Design the body of a solar wall light's middle head. Datum: its flat back, on centre; x right, y up, z forward.
- Front: 1 mm LED board, 94.6 × 64.6, underside at z 2.5; reflector above it to z 8.2; both have 2.2 mm holes at (0, ±29.5). Two leads feed the board through the floor at (±2.1, 4.5). Clear cover, 99 × 69 × 1.5, ultrasonically welded on at z 8.5.
- Sensor: 9.2 mm flange with tab, through the floor at y 14.5.
- Back: box 81 × 57 centred at y −6, on a gasket; 2.2 mm screws at (±32.5, −26.5 and 14.5). Control board at z −6.5, screws at (±24, 9). Cell 18.4 × up to 70, along x at y −12.5, z −9.4, plus 4 mm end pad.
- Side heads: upright axes at x ±54, z −10.5. Hollow cups of 8.5 radius, 14 long, meet this part at y 0, from above on the right, from below on the left. M3 screws clamp them at 210 N, each head on two 8 mm disc springs and a washer in this part's cup. Two leads pass inside, and on to the LED board through a silicone plug, 5.9 × 10.9 × 4, front at z 2, at (−45.4, 7) and (45.4, −7). They stop 70 degrees back.
- 50 N, 80 mm from an axis.
- IP44.

Most of the head locates on this piece, so it is one injection moulding, in tough PC-ABS that also welds to a polycarbonate cover.

The front is a tray 103 × 73 × 10 mm with a 2 mm floor. A ledge at z 8.5 takes the weld. Four ribs lift the LED board 0.5 mm, and two pins locate board and reflector.

Behind, a lip 3.2 mm high, just inside the gasket, centres the box. Six bosses 6.5 mm high take the screws, and two cradle ribs and end stops 72 mm apart hold the cell with its pad.

Each side carries a cup of 8.5 mm radius with a 1.8 mm wall, below y 0 on the right and above it on the left. Its hub stands 0.3 mm back, so only the rims bear and friction acts at the largest radius. Leads enter over a 45 degree ramp and under a rounded lip. A slot in the right cup's end, which faces down, drains it. The left cup's end faces up: there the slot drains the screw's pocket into the cup, which empties through the side head's slotted cup below. A shoulder stops the side head at 70 degrees.

CAD program (CadQuery, mm):

```python
"""Centre housing."""

import cadquery as cq
from math import cos, radians, sin, sqrt, tan

WALL = 2
RIB, GUSSET = 1.2, 2.2
DRAFT = 1
SLOPE = tan(radians(DRAFT))
PLAY = 0.2
CENTRE = (103, 73)  # width, height
DEPTH = 10
CORNER, FRONT_EDGE, BACK_EDGE, HEAD_DRAFT = 8, 0.6, 1, 2.5
COVER_T = 1.5
LEDGE_Z = DEPTH - COVER_T
RIM = 1.7
LEDGE_IN = 3.2
BOARD_Z, BOARD_T = 2.5, 1
REFLECTOR_Z = BOARD_Z + BOARD_T
BOARD_RIBS = (-26, -12, 12, 26)
PIN_D, PIN_IN = 2, 7
SENSOR_Y = 14.5
CAN_FLANGE = 9.2
CAN_TAB, CAN_TAB_ANGLE = 0.8, 135  # its index tab
HINGE_X, HINGE_Z = 54, -10.5
KNUCKLE_R, KNUCKLE_L, KNUCKLE_WALL = 8.5, 14, 1.8
LUG_REACH, LUG_Z = 13, -16
STOP_T, STOP_L, STOP_ANGLE = 3.5, 4.5, 70  # a side head swings so far back, clear of wall and panel
KNUCKLE_SEAT, HUB_R = 9.5, 5.3  # seats of washer and nut, from the rims
MOUTH_X, MOUTH_R, RAMP = 6.2, 1, 45  # where the leads enter a cup, over a ramp and under a round lip
DRAIN, DRAIN_ANGLE = (9.5, 3), 30
PAD_REACH = 8.6
PAD_Y = KNUCKLE_L / 2
PAD_PITCH = 4.2
POCKET = (5.4, 10.4, 1.2)
POCKET_STEP = 0.9
PLUG_L = 4
FEED_Y = 4.5  # pads that feed the centre board
BOLT_HOLE, HEAD_HOLE = 3.2, 8.3  # the head's pocket guides the discs
BOX_W = 81
BOX_H = 57
BOX_R = 7
BOX_Y = -6
LIP_IN, LIP_H = WALL + 0.35, 3.2
BOX_SCREWS = [(x, BOX_Y + y) for x in (-32.5, 32.5) for y in (-20.5, 20.5)]
BOSS_D = 5
BOSS_H = 6.5
PILOT = 1.7
CELL_D, CELL_L, CELL_Y, CELL_Z = 18.4, 69, -12.5, -9.4  # protected 18650 cell
CRADLE_X, CRADLE_H, CELL_BAY = 20, 6, 72  # takes such cells up to 70 long
CONTROL_Y = 9
CONTROL_SCREWS = [(-24, CONTROL_Y), (24, CONTROL_Y)]


def rounded(width, height, radius):
    return cq.Sketch().rect(width, height).vertices().fillet(radius)


def cones(points, z, r1, r2, height):
    """Upright cones that stand on height z."""
    cone = cq.Solid.makeCone(r1, r2, height, cq.Vector(0, 0, z))
    return cq.Workplane("XY").pushPoints(points).eachpoint(lambda loc: cone.moved(loc))


def outline(head, inset, z):
    """The face of a head, so far in from its edge, at height z."""
    face = rounded(head[0] - 2 * inset, head[1] - 2 * inset, max(CORNER - inset, 1.5))
    return cq.Workplane("XY", origin=(0, 0, z)).placeSketch(face)


def box_outline(inset):
    face = rounded(BOX_W - 2 * inset, BOX_H - 2 * inset, BOX_R - inset)
    return cq.Workplane("XY", origin=(0, BOX_Y, 0)).placeSketch(face)


def pins(head):
    return [(0, side * (head[1] / 2 - PIN_IN)) for side in (-1, 1)]


def gusset(length, depth, tip=1):  # a rib behind z = 0 that falls along x from its depth to its tip
    rib = (
        cq.Workplane("XY")
        .polyline([(-1, -GUSSET / 2), (length, 0.2 - GUSSET / 2), (length, GUSSET / 2 - 0.2), (-1, GUSSET / 2)])
        .close()
        .extrude(-depth, taper=DRAFT / 2)
    )
    below = (
        cq.Workplane("XZ")
        .polyline([(0, -depth), (length, -tip), (length, -depth)])
        .close()
        .extrude(GUSSET, both=True)
    )
    return rib.cut(below)


def cup_section(y, inset):
    r, far = KNUCKLE_R - KNUCKLE_WALL, MOUTH_X + 1.3 - inset
    lip_x = MOUTH_X - MOUTH_R
    lip_z = sqrt((r + MOUTH_R) ** 2 - lip_x**2)
    reach = (r - inset) / (r + MOUTH_R)
    r -= inset
    foot = (r * sin(radians(RAMP)), -r * cos(radians(RAMP)))
    return (
        cq.Workplane("XZ", origin=(0, y, 0))
        .moveTo(*foot)
        .lineTo(far, foot[1] + (far - foot[0]) * tan(radians(RAMP)))
        .lineTo(far, MOUTH_X - inset)
        .lineTo(MOUTH_X + inset, MOUTH_X - inset)
        .lineTo(MOUTH_X + inset, lip_z)
        .tangentArcPoint((lip_x * reach, lip_z * reach), relative=False)
        .threePointArc((-r, 0), foot)
        .close()
        .val()
    )


def cup():  # hollow of a knuckle about the y axis, with the mouth for the leads
    depth = KNUCKLE_L - WALL
    return cq.Workplane(obj=cq.Solid.makeLoft([cup_section(0, 0), cup_section(depth, depth * SLOPE)], True))


def drain():  # slot in a cup's end: the right cup, end down, runs dry through it; the left one's screw pocket runs into the cup
    return (
        cq.Workplane("XZ", origin=(DRAIN[0] / 2, KNUCKLE_SEAT, 0))
        .placeSketch(rounded(*DRAIN, 0.8))
        .extrude(-KNUCKLE_L, taper=-DRAFT)
        .rotate((0, 0, 0), (0, 1, 0), -DRAIN_ANGLE)
    )


def knuckle(head, axis):
    """Lug and cup at a housing's left edge, and the room in them that the wires pass through."""
    edge, centre, step = -head[0] / 2, (-axis, 0, HINGE_Z), KNUCKLE_SEAT - WALL
    lug = (
        cq.Workplane("XZ")
        .polyline([
            (edge + 0.15, LEDGE_Z), (edge - 0.7, 1), (edge - 3.5, HINGE_Z + KNUCKLE_R - 0.3), (edge - 0.2, LUG_Z),
            (LUG_REACH - axis - 0.3, LUG_Z), (LUG_REACH - axis, 1), (edge + 1.5, 1),
        ])
        .close()
        .extrude(-KNUCKLE_L)
        .union(cq.Workplane("XZ", origin=centre).circle(KNUCKLE_R).extrude(-KNUCKLE_L))
    )

    pocket = (
        cq.Workplane("XY", origin=(PAD_REACH - axis, PAD_Y, REFLECTOR_Z))
        .placeSketch(rounded(*POCKET))
        .extrude(WALL - PLUG_L - REFLECTOR_Z, taper=DRAFT / 2)
    )
    plug = (
        cq.Workplane("XY", origin=(PAD_REACH - axis, PAD_Y, WALL - PLUG_L))
        .placeSketch(rounded(POCKET[0] - PLAY, POCKET[1] - 2 * POCKET_STEP, POCKET[2]))
        .extrude(LUG_Z, taper=DRAFT / 2)
    )
    drop = (KNUCKLE_R - KNUCKLE_WALL - 0.3) / cos(radians(RAMP))
    ramp = (
        cq.Workplane("XZ", origin=centre)
        .polyline([(0, -drop), (20, 20 * tan(radians(RAMP)) - drop), (20, -drop)])
        .close()
        .extrude(-KNUCKLE_L)
    )
    pocket = pocket.union(plug).cut(ramp)

    hub = (  # the hub stands back, so the rims bear
        cq.Workplane("XY", origin=centre)
        .polyline([(0, 0.3), (3.15, 0.3), (3.3, step), (HUB_R, step), (HUB_R + 0.1, KNUCKLE_L), (0, KNUCKLE_L)])
        .close()
        .revolve(360, (0, 0, 0), (0, 1, 0))
    )
    bolt = cq.Solid.makeCone(BOLT_HOLE / 2 + 0.1, BOLT_HOLE / 2, KNUCKLE_L, cq.Vector(*centre), cq.Vector(0, 1, 0))
    room = (
        cup().translate(centre)
        .cut(hub)
        .union(cq.Workplane(obj=bolt))
        .union(pocket)
        .union(drain().translate(centre))
    )
    return lug, room


def housing(head):
    """The tray at the front."""
    tray = (
        outline(head, 0, DEPTH)
        .extrude(-DEPTH, taper=HEAD_DRAFT)
        .faces("<Z").edges().fillet(BACK_EDGE)
        .faces(">Z").edges().fillet(FRONT_EDGE)
    )
    recess = outline(head, RIM, DEPTH).extrude(-COVER_T, taper=DRAFT)
    hollow = (
        outline(head, LEDGE_IN, LEDGE_Z)
        .extrude(WALL - LEDGE_Z, taper=DRAFT)
        .faces("<Z").edges().fillet(0.7)
    )
    floor = cq.Workplane("XY", origin=(0, 0, WALL))
    ribs = (
        floor.pushPoints([(x, 0) for x in BOARD_RIBS])
        .rect(RIB, head[1] - 2 * PIN_IN)
        .extrude(BOARD_Z - WALL)
    )
    seats = floor.pushPoints(pins(head)).circle(PIN_D).extrude(BOARD_Z - WALL)
    return (
        tray.cut(recess)
        .cut(hollow)
        .union(ribs)
        .union(seats)
        .union(cones(pins(head), WALL, PIN_D / 2, PIN_D / 2 - 0.05, 3.5))
    )


lug, room = knuckle(CENTRE, HINGE_X)
inner, outer = LUG_REACH - HINGE_X - 1.8, 2.6 - CENTRE[0] / 2
near, far, fall = LUG_REACH - 0.3 - STOP_T, LUG_REACH - 0.3, tan(radians(90 - STOP_ANGLE))
shoulder = (  # stops a side head
    cq.Workplane("XZ", origin=(-HINGE_X, 0, HINGE_Z))
    .polyline([(near, -near * fall), (far, -far * fall), (far, 1 - HINGE_Z), (near, 1 - HINGE_Z)])
    .close()
    .extrude(STOP_L, taper=DRAFT / 2)
)
hinge = lug.union(shoulder)
for x, y, turn in ((inner, KNUCKLE_L, 90), (outer, KNUCKLE_L, 90), (inner, -STOP_L, -90)):
    hinge = hinge.union(gusset(14, 7).rotate((0, 0, 0), (0, 0, 1), turn).translate((x, y, 0)))

pocket_depth = KNUCKLE_L - KNUCKLE_SEAT
head_pocket = cq.Workplane(
    obj=cq.Solid.makeCone(
        HEAD_HOLE / 2,
        HEAD_HOLE / 2 + pocket_depth * SLOPE,
        pocket_depth,
        cq.Vector(-HINGE_X, KNUCKLE_SEAT, HINGE_Z),
        cq.Vector(0, 1, 0),
    )
)

body = housing(CENTRE)
for turn in (0, 180):
    body = body.union(hinge.rotate((0, 0, 0), (0, 0, 1), turn))
for turn in (0, 180):
    body = body.cut(room.rotate((0, 0, 0), (0, 0, 1), turn))
    body = body.cut(head_pocket.rotate((0, 0, 0), (0, 0, 1), turn))

# lip inside the rear box
lip = box_outline(LIP_IN).extrude(-LIP_H).cut(box_outline(LIP_IN + RIB).extrude(-LIP_H))
body = body.union(lip)

# cradle and end stops of the cell
cradle = (
    cq.Workplane("XY")
    .pushPoints([(-CRADLE_X, CELL_Y), (CRADLE_X, CELL_Y)])
    .rect(RIB + 0.1, CELL_D + 2)
    .extrude(-CRADLE_H, taper=DRAFT / 2)
)
stop_x = (CELL_BAY + RIB + 0.4) / 2
end_stops = (
    cq.Workplane("XY")
    .pushPoints([(-stop_x, CELL_Y), (stop_x, CELL_Y)])
    .rect(RIB + 0.4, CELL_D / 2)
    .extrude(-CRADLE_H, taper=DRAFT / 2)
)
cell = cq.Workplane("YZ", origin=(-CELL_L / 2, CELL_Y, CELL_Z)).circle(CELL_D / 2).extrude(CELL_L)
body = body.union(cradle).union(end_stops).cut(cell)

screws = BOX_SCREWS + CONTROL_SCREWS
body = body.union(cones(screws, -BOSS_H, BOSS_D / 2, BOSS_D / 2 + BOSS_H * SLOPE, BOSS_H))
body = body.cut(cones(screws, -BOSS_H, PILOT / 2 + 0.04, PILOT / 2 - 0.04, BOSS_H + 0.6))

# openings for the sensor and the wires
can = cq.Workplane("XY", origin=(0, SENSOR_Y, 0)).circle(CAN_FLANGE / 2 + 0.3).extrude(LIP_H, both=True)
tab = (
    cq.Workplane("XY", origin=(CAN_FLANGE / 2, 0, 0))
    .placeSketch(rounded(4 * CAN_TAB, 2 * CAN_TAB, 0.4))
    .extrude(LIP_H, both=True)
    .rotate((0, 0, 0), (0, 0, 1), CAN_TAB_ANGLE)
    .translate((0, SENSOR_Y, 0))
)
feed = cq.Workplane("XY", origin=(0, FEED_Y, 0)).slot2D(PAD_PITCH + 4, 4).extrude(LIP_H, both=True)
body = body.cut(can.union(tab)).cut(feed)

result = body
```
